When a robot's flipper lies on a stair's edge, its belt needs backing between the two wheels. Design that support; 40 a year.

Take "along" parallel to the belt's straight run and "across" square to it, both from the big wheel's centre. The belt is 35 mm wide. Its tooth tips run at 79.3 mm across, and a guide rib, 6 mm wide, in its middle reaches in to 77.8 mm. Under that middle lies a 6 mm aluminium plate whose edge is at 65.8 mm across. It has M5 threads at 92 and 135 mm along, 57.8 mm across.

The big wheel's radius is 81.8 mm. The tip wheel's is 43.6 mm, with its centre at 198 mm along, 38 mm across. For belt changes that centre moves in to 185 and 35.7 mm.

Up to 160 N presses on the belt, which slides past at 0.65 m/s in wet grit.

The belt slides over this part, so I choose HDPE: it is slippery, tough and doesn't swell in water. It is milled from plate.

The block is 75 mm long, from 73 to 148 mm along, and 30 mm wide. Its face lies at 78.8 mm, 0.5 mm under the teeth, so it only rubs when something pushes the belt in. An 8 mm groove, 2.5 mm deep, clears the guide rib. The face's ends are rounded to 6 mm so that teeth don't catch.

It sits astride the plate in a 6.2 mm slot. The slot's floor rests on the plate's edge, so the 160 N goes straight into the metal and the two M5 screws only hold the skid in place.

With the tip wheel drawn in, a square inner corner would lie 39 mm from its centre, inside its 43.6 mm radius. I cut that corner away by 8 × 15 mm, which leaves about 2 mm.

The model, in FreeCAD:

```python
"""Belt skid."""

import FreeCAD as App
import Part
from FreeCAD import Vector

CLEAR = {2.5: 2.9, 3: 3.4, 4: 4.5, 5: 5.5, 6: 6.6, 8: 9}
FLIPPER_R = 81.8
RIB_WAY = 8
PLATE_T = 6
SKID_FROM, SKID_TO, SKID_W, SKID_OUT = 73, 148, 30, FLIPPER_R - 3
SKID_IN, PLATE_EDGE, SKID_SCREWS = SKID_OUT - 30, SKID_OUT - 13, [(x, SKID_OUT - 21) for x in (92, 135)]

SKID_GROOVE, SKID_SLOT, SKID_CORNER = 2.5, PLATE_T + 0.2, (8, 15)


def make_belt_skid():
    """Sits astride the flipper plate's edge and backs the belt's straight run; one corner is cut away for the tip wheel. X runs along the belt from the skid's middle."""
    x, mid = (SKID_TO - SKID_FROM) / 2, (SKID_TO + SKID_FROM) / 2
    points = [(-x, SKID_IN), (x - SKID_CORNER[0], SKID_IN), (x, SKID_IN + SKID_CORNER[1]), (x, SKID_OUT), (-x, SKID_OUT)]
    profile = Part.makePolygon([Vector(p, q, -SKID_W / 2) for p, q in points + points[:1]])
    skid = Part.Face(profile).extrude(Vector(0, 0, SKID_W))

    # Round the upright edges: 2 mm on the plate side, 6 mm on the belt side
    inner = [e for e in skid.Edges if e.BoundBox.ZLength > SKID_W / 2 and e.CenterOfMass.y < SKID_OUT - 1]
    skid = skid.makeFillet(2, inner)
    outer = [e for e in skid.Edges if e.BoundBox.ZLength > SKID_W / 2 and e.CenterOfMass.y > SKID_OUT - 1]
    skid = skid.makeFillet(6, outer)

    groove = Part.makeBox(2 * x + 2, 2 * SKID_GROOVE, RIB_WAY, Vector(-x - 1, SKID_OUT - SKID_GROOVE, -RIB_WAY / 2))
    depth = PLATE_EDGE - SKID_IN
    slot = Part.makeBox(2 * x + 2, 2 * depth, SKID_SLOT, Vector(-x - 1, SKID_IN - depth, -SKID_SLOT / 2))
    skid = skid.cut(groove).cut(slot)
    for p, q in SKID_SCREWS:
        skid = skid.cut(Part.makeCylinder(CLEAR[5] / 2, SKID_W + 2, Vector(p - mid, q, -SKID_W / 2 - 1)))
    return skid


result = make_belt_skid()
Part.show(result)
```
